Every remote controlled slope mower must carry a permanent plate with its type, serial number, year, power and mass, which has to stay readable through years of sun, rain and brushing grass; 500 are needed a year. It lies on the flat, level top of a painted steel box at the machine's rear, which houses the electrics, with fuses below the plate; the top is 2 mm thick and about 110 mm from front to back, and the plate is held through four 3.1 mm holes there, on a rectangle 50 mm front to back and 82 mm across.

The plate bears no load, so lasting legibility decides everything. I use 1 mm aluminium 5052-H32, which doesn't rust if scratched. Print on bare aluminium would wear off under grass and sun, so the type, serial number, year, power and mass are engraved, 0.2 mm deep and in characters at least 3 mm high. Five lines of 3 mm, 3 mm apart and running across the machine, take 27 mm of the 50 mm between the rows of holes. The program leaves the face plain, because the serial number differs on every plate: the engraver works from a list of the machines' data.

The holes sit on 50 × 82 mm. With 5 mm from each hole's centre to the edge, the plate comes to 60 × 92 mm. That leaves room for the text between the fixings and keeps well clear of the bends at the edges of the 110 mm top.

Holes of 3.1 mm take 3 mm rivets, which can't be undone without leaving a mark. The holes open above the fuses, so each rivet is set in sealant, with a dab over its head if its core is hollow. The corners have a 3 mm radius so that they don't catch gloves or grass. At 500 a year a blanking die isn't worth buying: the plates are laser cut from sheet, tumbled to take off the burr, and only then engraved, so that the tumbling doesn't blur the text.

CAD program (build123d, mm):

```python
"""Rating plate."""

from build123d import *

SIDES = (-1, 1)  # the two ways from the middle, along either axis
RATING_SIZE = (60, 92)
RATING_T = 1


def grid(centre, across, along):
    return [(centre[0] + i * across / 2, centre[1] + j * along / 2) for i in SIDES for j in SIDES]


RIVET_HOLES = grid((0, 0), RATING_SIZE[0] - 10, RATING_SIZE[1] - 10)

with BuildPart() as plate:
    with BuildSketch():
        RectangleRounded(*RATING_SIZE, 3)
        with Locations(*RIVET_HOLES):
            Circle(1.55, mode=Mode.SUBTRACT)
    extrude(amount=RATING_T)  # after tumbling, each machine's own data are engraved 0.2 deep in the top

result = plate.part
```
